Inside a robot's wrist, this shaft carries a belt pulley's drive to a small mitre gear. Distances run along the shaft from the point where the two gears' axes cross. The gear has a 6 mm bore with a 2 mm keyway and occupies 7 to 18 mm. It pushes outward, away from that point. Two ball bearings, 8 × 16 × 5 mm, lie at 22 to 27 and 44.5 to 49.5 mm, and a lip seal runs on an 8 mm diameter between them, at 39.5 to 43.5. The pulley, 10.6 mm wide with an 8 mm bore and a 2 mm keyway, is centred at 58.6 mm; a cover starts at 66. Peak torque is 0.48 N m, the belt pulls with 42 N, and the speed reaches 4,200 rpm. An M3 set screw in each wheel presses on its key and holds the wheel endwise. Gear and pulley must come off. 300 a year.

The bores fix most diameters, and at those sizes the stresses are low. Taking the gear's end as 4.8 mm across under its key seat, 16 × 480 / (π × 4.8³) gives 22 MPa. For strength plain C45 bar is enough, turned in a collet and blackened.

For the seal it is too soft: it has about 200 HB, half of the 45 HRC that a lip seal asks for, and the lip would wear a groove and leak. So the journal is induction hardened to at least 45 HRC from 38 to 44 mm, which takes in the seal's whole width, and ground afterwards.

A collar 10 mm across, from 18 to 22 mm, stands between gear and first bearing. The gear's thrust goes through it into the bearing's inner ring. One ground journal, 8.008 mm, carries both bearings and the seal, so they run true to each other.

Behind the second bearing a groove of 7.6 mm diameter takes a circlip. From there the shaft is 7.98 mm, so both bearings slide over that end freely and are pressed only along the journal.

Two closed key seats, 2 mm wide and 8 mm long, pass the torque, and both wheels pull off endwise. The shaft ends flush with the pulley, 2.1 mm short of the cover.

The model, in FreeCAD:

```python
"""Cross shaft."""

import math

import FreeCAD as App
import Part
from FreeCAD import Vector

K5 = 0.008
SMALL_KEY = (2, 8, 1.2)  # DIN 6885 A: wide, long, sunk
PULLEY_W = 10.6
WRIST_BELT_Y = 58.6
BODY_SEAT_Y = 22
SHAFT_BEARING = (8, 16, 5)
TRUNNION_END = 49.5
MITRE_TOE = 7
MITRE_BACK = 18
MITRE_BORE = 6


def cornered(profile):
    """A turned profile (r, z) or (r, z, chamfer) as plain points."""
    points = []
    for k, (r, z, *size) in enumerate(profile):
        for other in (profile[k - 1], profile[(k + 1) % len(profile)]) if size else ():
            share = size[0] / math.dist((r, z), other[:2])
            points.append((r + (other[0] - r) * share, z + (other[1] - z) * share))
        points += [] if size else [(r, z)]
    return points


def turned(profile):
    """Revolves a profile about the z axis."""
    points = [Vector(r, 0, z) for r, z in cornered(profile)]
    face = Part.Face(Part.makePolygon(points + points[:1]))
    return face.revolve(Vector(0, 0, 0), Vector(0, 0, 1), 360)


JOURNAL = (SHAFT_BEARING[0] + K5) / 2  # induction hardened to at least 45 HRC from z = 38 to 44, under the seal, then ground
PULLEY_END = WRIST_BELT_Y + PULLEY_W / 2
CLIP_GROOVE = (7.6, 0.9)  # DIN 471, 8 x 0.8


def gear_stub(seat):
    """The end of a shaft that takes a mitre gear, with the collar that bears on the first bearing."""
    r = (MITRE_BORE - 0.02) / 2
    return [(0, MITRE_TOE), (r, MITRE_TOE, 0.3), (r, MITRE_BACK), (5, MITRE_BACK), (5, seat), (JOURNAL, seat)]


d, wide = CLIP_GROOVE
CROSS_SHAFT_PROFILE = [
    *gear_stub(BODY_SEAT_Y),
    (JOURNAL, TRUNNION_END),
    (d / 2, TRUNNION_END),
    (d / 2, TRUNNION_END + wide),
    (3.99, TRUNNION_END + wide),
    (3.99, PULLEY_END, 0.3),
    (0, PULLEY_END),
]


def key_outline(key, radius, z):
    """The floor of a key's seat, on the +x side of a shaft."""
    wide, long, sunk = key
    x = radius - sunk
    r = wide / 2
    low, high = z - long / 2 + r, z + long / 2 - r
    a, b = Vector(x, r, low), Vector(x, r, high)
    c, d = Vector(x, -r, high), Vector(x, -r, low)
    return Part.Face(Part.Wire([
        Part.LineSegment(a, b).toShape(),
        Part.Arc(b, Vector(x, 0, high + r), c).toShape(),
        Part.LineSegment(c, d).toShape(),
        Part.Arc(d, Vector(x, 0, low - r), a).toShape(),
    ]))


def key_seat(key, radius, z):
    return key_outline(key, radius, z).extrude(Vector(key[0], 0, 0))


MITRE_KEY_Z = MITRE_BACK - SMALL_KEY[1] / 2 - 1.5
GEAR_KEY_SEAT = (SMALL_KEY, MITRE_BORE / 2, MITRE_KEY_Z)
PULLEY_KEY_SEAT = (SMALL_KEY, SHAFT_BEARING[0] / 2, WRIST_BELT_Y)

shaft = turned(CROSS_SHAFT_PROFILE)
shaft = shaft.cut(key_seat(*GEAR_KEY_SEAT))
shaft = shaft.cut(key_seat(*PULLEY_KEY_SEAT))

result = shaft
Part.show(result)
```
